Design the standing platform of a stunt scooter. Sizes run from the rear axle's centre: x forward, z up.

- Supports: rear axle at x = 0, front axle at x = 545. Load: 1,000 N anywhere between, plus landings.
- Rear wheel 110 x 24 mm on an 8 mm axle; axle head and nut 13 mm across, seated 29.5 mm either side of centre. Side spacers fill the room from 12 to 26 mm and rest 9.8 mm below the axle.
- Brake foot: 18 mm wide, on a floor at z = -7.5, with M5 countersunk screws from below at x = 124 and 140. Its 12 mm bosses rise to z = 0.5. The blade, 31 mm wide, rises round the wheel.
- Neck foot on top, at z = 15: a round heel, 22 mm wide, begins at x = 364, and the foot widens to about 52 mm at the nose. Its closed pocket needs a vent at x = 415.
- Turned backwards, the front wheel reaches x = 470.
- Underside at least 35 mm above ground; width at least 100 mm.
- Outdoors; 10,000 a year.

The deck must be stiff, low and hollow enough to hold the axle and brake foot. An extruded 6061-T6 section does this with one die; sawing and milling do the rest.

It is 113 mm wide and 27 mm high, with five cells. Mid-span bending is 1,000 x 545 / 4 = 136 N m; over about 7,400 mm³ that is 18 MPa. Webs at 11 to 13 mm from the centre stand under the edges of the neck's heel. Those at 26 to 29.5 mm carry the axle. The roof between them is 3.5 mm thick for the neck's weld, and the floor under the brake 4.5 mm for the countersinks.

A 38 mm slot, ending at x = 69, leaves 7 mm beside the wheel and 14 mm ahead of it. The tail's corners are cut away, which opens the outer cells to the axle's head and nut. The nose ends at x = 450, short of the turning wheel. A 4 mm hole vents the neck's pocket.

The model, in OpenSCAD:

```openscad
// Deck.

$fn = 96;
eps = 0.01;

axle_hole = 8.2;
deck_top = 15;
deck_bottom = -12;
deck_w = 113;
side_lean = 2.5;
deck_wall = 2.2;
web_t = 3.5;
web_y = 29.5;
deck_corner = 4;
cell_corner = 2;
// inner webs under the neck's heel, and a thicker top for its weld
rib_y = 11;
rib_t = 2;
roof_t = 3.5;
pad_t = 4.5;  // thicker floor under the brake
tail_x = -16;
tail_y = 33;
taper_x = 68;
corner_x = 388;
nose_x = 450;
nose_rake = 22;
slot_w = 38;
slot_end = 69;
slot_corner = 7;
pocket_vent = [415, 4];
brake_screws_x = [124, 140];
sunk_m5 = 11.2;
clear_m5 = 5.5;
nose_slope = (deck_w / 2 - web_y) / (nose_x - corner_x);
deck_plan = [
    [tail_x, tail_y],
    [taper_x, deck_w / 2],
    [corner_x, deck_w / 2],
    [nose_x + eps, web_y - eps * nose_slope],  // runs out past the raked nose
];
foot_z = deck_bottom + pad_t;

// An outline that is symmetric about its first axis, from one half.
function both_sides(half) = concat(
    [for (p = half) [p.x, -p.y]],
    [for (i = [len(half) - 1 : -1 : 0]) half[i]]
);

// Rounds the outer corners of a profile.
module rounded(r) {
    offset(r = r) offset(delta = -r) children();
}

module body_profile() {
    height = deck_top - deck_bottom;
    lean = atan(side_lean / height);
    hull()
        for (corner = [[deck_bottom + deck_corner, deck_corner],
                       [deck_top - cell_corner, cell_corner]]) {
            z = corner[0];
            r = corner[1];
            y = deck_w / 2 - side_lean * (deck_top - z) / height - r / cos(lean);
            for (side = [-1, 1])
                translate([side * y, z]) circle(r = r);
        }
}

// Five cells.
module cells_profile() {
    top = deck_top - deck_wall;
    floor_z = deck_bottom + deck_wall;
    side = deck_w / 2 - deck_wall;
    roof = deck_top - roof_t;
    rounded(cell_corner) {
        for (m = [0, 1])
            mirror([m, 0]) {
                polygon([
                    [web_y, floor_z], [side - side_lean, floor_z],
                    [side - 0.5, top], [web_y, top],
                ]);
                translate([rib_y + rib_t, floor_z])
                    square([web_y - web_t - rib_y - rib_t, roof - floor_z]);
            }
        translate([-rib_y, foot_z])
            square([2 * rib_y, roof - foot_z]);
    }
}

// Runs past both ends, which the plan and the nose trim.
module deck_extrusion() {
    translate([tail_x - 2 * eps, 0, 0])
        rotate([90, 0, 90])
            linear_extrude(nose_x - tail_x + 4 * eps)
                difference() {
                    body_profile();
                    cells_profile();
                }
}

module wheel_slot() {
    linear_extrude(4 * deck_top, center = true)
        rounded(slot_corner)
            square([2 * slot_end, slot_w], center = true);
}

module plan() {
    linear_extrude(4 * deck_top, center = true)
        polygon(both_sides(deck_plan));
}

module beyond_nose() {
    translate([nose_x, 0, deck_top])
        rotate([0, nose_rake, 0])
            translate([0, -deck_w, -deck_w])
                cube([deck_w, 2 * deck_w, 2 * deck_w]);
}

module axle() {
    rotate([90, 0, 0])
        cylinder(h = deck_w, d = axle_hole, center = true);
}

// A countersunk hole, up from the underside.
module brake_screw() {
    translate([0, 0, -eps]) {
        cylinder(h = pad_t + 1 + eps, d = clear_m5);
        cylinder(h = sunk_m5 / 2 + eps, r1 = sunk_m5 / 2 + eps, r2 = 0);
    }
}

// vents the neck's pocket
module vent() {
    translate([pocket_vent[0], 0, deck_top - roof_t - 1])
        cylinder(h = roof_t + 1 + eps, d = pocket_vent[1]);
}

module deck() {
    difference() {
        intersection() {
            deck_extrusion();
            plan();
        }
        beyond_nose();
        wheel_slot();
        axle();
        for (x = brake_screws_x)
            translate([x, 0, deck_bottom]) brake_screw();
        vent();
    }
}

deck();
```
